- Ramp under a survey boat's hull that lifts it over stones and shields three fittings. 10 a year.
- Datum: the hull's flat bottom, z = 0, at the sounder's centre; x to port, y aft, z up.
- Sounder: head 44 mm across, down to z = −14; its face must stay open to the water.
- Temperature probe at x = −42: head 18 across and 6 deep, tip 6 across reaching z = −11. Water must flow past the tip.
- Socket at x = 42: nut 19 mm across flats, capped down to z = −12; a spanner and a plug must reach it.
- The hull is stiffened inside at y = −80 and y = 31.
- A payload is screwed on behind y = 40.
- Load: 500 N upward at y = −28, z = −14, when riding over a stone at 1 m/s.

A stone must meet a slope and not the edge of the sounder. The fairing is therefore 14 mm deep, flush with the sounder's face, with a ramp that rises over 40 mm at about 19°. It starts at y = −68 and ends at y = 36, so the inner stiffening at y = 31 lies over its after end.

It is PETG, printed with the glue face on the bed and sealed with epoxy. It is loaded in compression and is no part of the watertight skin, so a 25 % fill will do and a hard knock may dent it.

The heads of sounder and probe locate it, with 0.3 mm of clearance all round. The probe's tip lies in a groove 8 mm wide that runs right through from front to back; it is washed by the flow and stays 3 mm above the face. The socket sits in a 26 mm well, which leaves 2 mm round the nut's corners for a thin-walled box spanner. A 0.6 mm square rim avoids a feather edge.

The part in CadQuery (millimetres):

```python
"""Sensor fairing. A ramp that lifts the hull over stones and branches, with the probe and the payload socket sunk in it. The heads of sounder and probe locate it; z = 0 is the hull's bottom, and y = 0 lies at the boat's nose, 280 ahead of the sounder's centre."""

import cadquery as cq

SLIDE = 0.3
LEAD_IN = 0.5
FITTING_HEAD = (18, 6)
SOUNDER_AT = (0, 280)
SOUNDER_HEAD = (44, 14)
PROBE_AT, PAYLOAD_SOCKET_AT = (-42, 280), (42, 280)  # a further sensor plugs into that socket from outside
FAIRING_H, FAIRING_ROOT, FAIRING_FACE = SOUNDER_HEAD[1], [(34, 212), (66, 244), (66, 316)], [(40, 252), (58, 270), (58, 306)]  # flush with the sounder
FAIRING_LAND = 0.6  # a square rim on the glue face in place of a feather edge
FAIRING_WELL, FAIRING_GROOVE = 26, 8  # room for the socket's spanner and plug; the groove leads water past the probe's tip
FAR = 1000


def both(half):
    """An outline from its port half."""
    return [*half, *[(-x, y) for x, y in reversed(half)]]


fairing = (
    cq.Workplane("XY")
    .polyline(both(FAIRING_ROOT)).close()
    .workplane(offset=-FAIRING_LAND)
    .polyline(both(FAIRING_ROOT)).close()
    .workplane(offset=FAIRING_LAND - FAIRING_H)
    .polyline(both(FAIRING_FACE)).close()
    .loft(ruled=True)
    .copyWorkplane(cq.Workplane("XY"))
)
for at, d in ((SOUNDER_AT, SOUNDER_HEAD[0] + 2 * SLIDE), (PROBE_AT, FITTING_HEAD[0] + 2 * SLIDE), (PAYLOAD_SOCKET_AT, FAIRING_WELL)):
    fairing = fairing.pushPoints([at]).cskHole(d, d + 2 * LEAD_IN, 90, FAIRING_H).copyWorkplane(cq.Workplane("XY"))

groove = cq.Workplane("XY", origin=(*PROBE_AT, -FITTING_HEAD[1])).rect(FAIRING_GROOVE, FAR).extrude(-FAIRING_H)

result = fairing.cut(groove)
```
